This pinion sits on a servo motor and drives the farthest of three wheels that share one axis in a robot's elbow. Distances are from the motor's flange, along its shaft.

- Shaft: 22 mm, from a shoulder at 8 to its end at 50, with a 6 x 6 x 32 mm key and an M8 thread in the end.
- Wheel to drive: 58 teeth, module 2, 20°, centres 96 mm, teeth from 86 to 100.
- The other two wheels have the same teeth and axis. They turn at 36 to 50 and 57 to 71.
- A wall stands at 103.
- Motor and pinion must go in and out together through a 110 mm bore, with all wheels in place.
- Ratio to the wheel: about 1.5 to 1.
- Load: 19 N m peak, reversing, at up to 3,000 rpm, in grease.
- 600 a year.

The wheel lies 36 mm beyond the end of the motor shaft, so the pinion becomes a long sleeve with teeth at its far end. Thirty-eight teeth give 58 / 38 = 1.53 and the 96 mm centres. Their 80 mm tips pass the 110 mm bore and slide through the other two wheels' teeth.

Those wheels reach to within 36 mm of the motor's axis. A 36 mm hub, 18 mm in radius, clears them by 18. At peak the tooth force is 19 / 0.038 = 500 N, which bends the hub by less than 10 MPa.

An M8 screw bears on an 8 mm web and draws the hub against the shaft's shoulder; the shaft stops 4 mm short of the web. The blind keyway ends in a 6 mm relief groove, where the broaching tool runs out. The steel is 16MnCr5, hobbed and case-hardened, with the bore ground.

The part in CadQuery (millimetres):

```python
"""Roll pinion."""

import math
import cadquery as cq

EDGE = 0.5
RUN_OUT = 6
BACKLASH = 0.04
SHAFT_SHOULDER = 8
MODULE = 2  # all spur gears
WRIST_PINION_TEETH = 38
FACE = 14  # of the wrist's wheels

# z from the motor's flange, negative along the shaft
z0 = -100
z1 = z0 + FACE
hub = 36
shaft, reach = 22, 50
clear, counterbore = 9, 14  # for the M8 end screw
key_w, key_hub = 6, 2.8  # DIN 6885 A
floor = -reach - 4
seat = floor - 8

pitch = MODULE * WRIST_PINION_TEETH / 2
tip = pitch + MODULE


def half_tooth(r):
    """Half the angle that a 20 degree involute tooth takes at radius r."""

    def involute(at):
        a = math.acos(min(1, pitch * math.cos(math.radians(20)) / at))
        return math.tan(a) - a

    return (math.pi * MODULE / 2 - BACKLASH) / 2 / pitch + involute(pitch) - involute(r)


def gap(r):
    return math.pi / WRIST_PINION_TEETH - half_tooth(r)


def spot(r, a):
    return (r * math.cos(a), r * math.sin(a))


# A sleeve that a key and an end screw hold on a motor's shaft
outline = [
    (clear / 2, seat),
    (counterbore / 2, seat),
    (counterbore / 2, z0 + EDGE),
    (counterbore / 2 + EDGE, z0),
    (tip - EDGE, z0),
    (tip, z0 + EDGE),
    (tip, z1 - EDGE),
    (tip - EDGE, z1),
    (hub / 2, z1),
    (hub / 2, -SHAFT_SHOULDER - EDGE),
    (hub / 2 - EDGE, -SHAFT_SHOULDER),
    (shaft / 2 + EDGE, -SHAFT_SHOULDER),
    (shaft / 2, -SHAFT_SHOULDER - EDGE),
    (shaft / 2, floor),
    (clear / 2, floor),
]
gear = cq.Workplane("XZ").polyline(outline).close().revolve(360, (0, 0, 0), (0, 1, 0))

# Cuts the gaps of a spur gear; a tooth stands on +x.
root = pitch - 1.25 * MODULE
low = max(pitch - 0.85 * MODULE, pitch * math.cos(math.radians(20)))
flank = [spot(r, gap(r)) for r in (low, pitch, pitch + 1.1 * MODULE)]
toe = spot(root, gap(low) * 0.3)
tooth_gap = (
    cq.Workplane("XY", origin=(0, 0, z0))
    .moveTo(toe[0], 0)
    .lineTo(*toe)
    .tangentArcPoint(flank[0], relative=False)
    .threePointArc(flank[1], flank[2])
    .lineTo(pitch + 1.2 * MODULE, 0)
    .close()
    .extrude(FACE)
    .mirror("XZ", union=True)
    .solids()
    .val()
)
gaps = (
    cq.Workplane("XY")
    .polarArray(0, 180 / WRIST_PINION_TEETH, 360, WRIST_PINION_TEETH)
    .eachpoint(lambda loc: tooth_gap.moved(loc))
)
gear = gear.cut(gaps)

# A broached keyway in a hub, toward +x.
keyway_z0 = floor + 1 + RUN_OUT
keyway = cq.Workplane("XY", origin=(0, 0, keyway_z0)).box(
    shaft / 2 + key_hub, key_w, -SHAFT_SHOULDER - keyway_z0, centered=(False, True, False)
)
gear = gear.cut(keyway)

# The groove in which a blind keyway ends, where the tool runs out and the chip breaks.
relief_d = math.ceil(math.hypot(shaft + 2 * key_hub, key_w) + 0.5)
relief = cq.Workplane("XY", origin=(0, 0, keyway_z0 - RUN_OUT)).circle(relief_d / 2).extrude(RUN_OUT)
gear = gear.cut(relief)

result = gear
```
